A drone's rotor has two folding blades. This is the blade for rotors that turn anticlockwise, seen from above.

- It turns on a 6 mm pin, 18 mm from the rotor's axis, to fold 121° either way.
- Two washers, 16 mm across, clamp its root under a spring; the gap between them is 4.4 mm.
- Nothing may reach farther than 275 mm from the rotor's axis, because the neighbouring rotor is close.
- At 5,000 rpm it should lift about 26 N and take no more than 0.8 N m. Hover is near 3,400 rpm.
- Its own mass pulls on the pin; the pin and hub allow 900 N.
- Outdoors, with occasional knocks from transport. Users replace blades in pairs, so they must come out alike.
- 30,000 a year, spares not counted.

Identical twisted blades at 30,000 a year mean moulding, and glass-filled nylon takes knocks. The mould parts at the lower corner of the leading edge and the upper corner of the trailing edge, because both edges lean with the twist, and at mid-height round the root. It fills from the root.

The tip lies 266.5 mm from the rotor's axis. The twist follows a pitch of 178 mm per turn, about 15° at 106 mm radius and 6° at the tip, with 5.5 % camber. The chord is widest, 49 mm, between 64 and 88 mm from the pin. Lift and torque need a test.

The pull is about 860 N at 5,000 rpm. Beside the pin's 6.15 mm hole the root has (16 - 6.15) x 4.4 = 43 mm², so the pull alone puts 20 MPa on it. Lift bends the blade too, most of all where its 15.6 mm wide neck leaves the washers. The pull draws the blade straight again within about 40 mm, which leaves some 26 N x 40 mm = 1 N m there. On a section modulus of 33 mm³ that is about 30 MPa, and the pull adds 860 / 58 = 15 MPa. These 45 MPa are under half of the 110 MPa or so that moist glass-filled nylon bears, but the 40 mm is an estimate, so the test must include full speed. The root is a disc as wide as the washers, so the blade neither droops nor rocks. From there the thickness falls from 4.2 mm to 1.1 mm at the tip, which keeps mass, and so the pull, near the hub.

CAD program (build123d, mm):

```python
"""Left blade, for a rotor that turns anticlockwise, seen from above. Drawn with its pin on the origin, x outward and z up, so the rotor's axis is at x = -18. A disc spring clamps the root between two washers as wide as itself."""

import math
from build123d import *

PIVOT_X = 18
BLADE_ROOT_D = 16
BLADE_ROOT_T = 4.4
BLADE_PIN_D = 6
BLADE_PLAY = 0.15
PROP_D, PROP_PITCH = 533, 178  # 21 x 7 inches
CAMBER, CAMBER_AT = 0.055, 0.4  # of the chord; a rotor of two blades should lift 53 N with 1.3 N m at 5000 rpm, still to be tested
BLADE_ROWS = [(0, 7.8, -7.8, 4.2, 2.8, 0), (10, 7.8, -7.8, 4.2, 2.8, 0), (20, 8, -8, 4.2, 2.6, 0), (32, 12, -13, 4, 1.6, 0.35), (46, 17, -23, 3.8, 1, 0.75),
              (64, 20, -29, 3.5, 0.9, 0.95), (88, 20, -29, 3.2, 0.9, 1), (118, 18, -26, 2.8, 0.9, 1), (152, 16, -22, 2.4, 0.9, 1), (186, 13, -18, 2.1, 0.9, 1),
              (214, 10, -15, 1.8, 0.9, 1), (232, 7, -13, 1.5, 0.9, 1), (243, 2, -11, 1.3, 0.9, 1), (PROP_D / 2 - PIVOT_X, -4, -9, 1.1, 0.9, 1)]


def spun(profile, at=Location()):
    """The solid that an outline of (radius, z) sweeps about z."""
    return Solid.revolve(Face(Wire.make_polygon([(r, 0, z) for r, z in profile])), 360, Axis.Z).moved(at)


def ring(bore, d, z0, z1, at=Location()):
    return spun([(bore / 2, z0), (d / 2, z0), (d / 2, z1), (bore / 2, z1)], at)


def outline(points, radius=0):
    points = list(points)
    anticlockwise = sum(a[0] * b[1] - a[1] * b[0] for a, b in zip(points, points[1:] + points[:1])) > 0
    face = Face(Wire.make_polygon([(x, y, 0) for x, y in (points if anticlockwise else points[::-1])]))
    return face.fillet_2d(radius, face.vertices()) if radius else face


def oblong(x0, x1, y0, y1, radius=0):
    return outline([(x0, y0), (x1, y0), (x1, y1), (x0, y1)], radius)


def block(x0, x1, y0, y1, z0, z1, radius=0, at=Location()):
    return Solid.extrude(oblong(x0, x1, y0, y1, radius).moved(Pos(0, 0, z0)), (0, 0, z1 - z0)).moved(at)


def gate_land(r, angle, z, wide, high=3):
    """A small flat on the round root, where the moulding's gate is trimmed"""
    return block(r - 1, r, -wide / 2, wide / 2, z - high / 2, z + high / 2, at=Rot(0, 0, angle))


def cut(*solids):
    if solids:
        add(list(solids), mode=Mode.SUBTRACT)


INWARD = Rot(0, 0, 180)


def blade_station(x, share):
    """The frame of a blade's section: y along the chord toward the leading edge, at the angle that the pitch asks for."""
    angle = share * math.degrees(math.atan(PROP_PITCH / (2 * math.pi * (x + PIVOT_X))))
    return Pos(x, 0, 0) * Rot(angle, 0, 0)


SWELL = {0: 0, 0.1: 0.6, 0.35: 1, 0.7: 0.65, 1: 0}  # along the chord: the share of the thickness that lies outside the edge land


def blade_curve(lead, trail, share, lift=lambda t: 0):
    """The mean line of a section, two parabolas that meet at its crest; or the curve that lies `lift` over it."""
    def arch(t):
        return 1 - ((t - CAMBER_AT) / (CAMBER_AT if t < CAMBER_AT else 1 - CAMBER_AT)) ** 2

    return Edge.make_spline([Vector(0, lead + (trail - lead) * t, share * CAMBER * (lead - trail) * arch(t) + lift(t)) for t in SWELL], parameters=list(SWELL))


def blade_section(x, lead, trail, thick, land, share):
    back, face = (blade_curve(lead, trail, share, lambda t: side * (land + (thick - land) * SWELL[t]) / 2) for side in (1, -1))
    return Wire([back, Edge.make_line(back @ 1, face @ 1), face, Edge.make_line(face @ 0, back @ 0)]).moved(blade_station(x, share))


with BuildPart() as blade:
    add(Solid.make_loft([blade_section(*row) for row in BLADE_ROWS]))
    add(spun([(0, -BLADE_ROOT_T / 2), (BLADE_ROOT_D / 2, -BLADE_ROOT_T / 2), (BLADE_ROOT_D / 2 + 0.1, 0), (BLADE_ROOT_D / 2, BLADE_ROOT_T / 2), (0, BLADE_ROOT_T / 2)], INWARD))
    add(gate_land(BLADE_ROOT_D / 2 + 0.1, 180, 0, 2.4, 2.4))
    cut(ring(0, BLADE_PIN_D + BLADE_PLAY, -3, 3))

result = blade.part
```
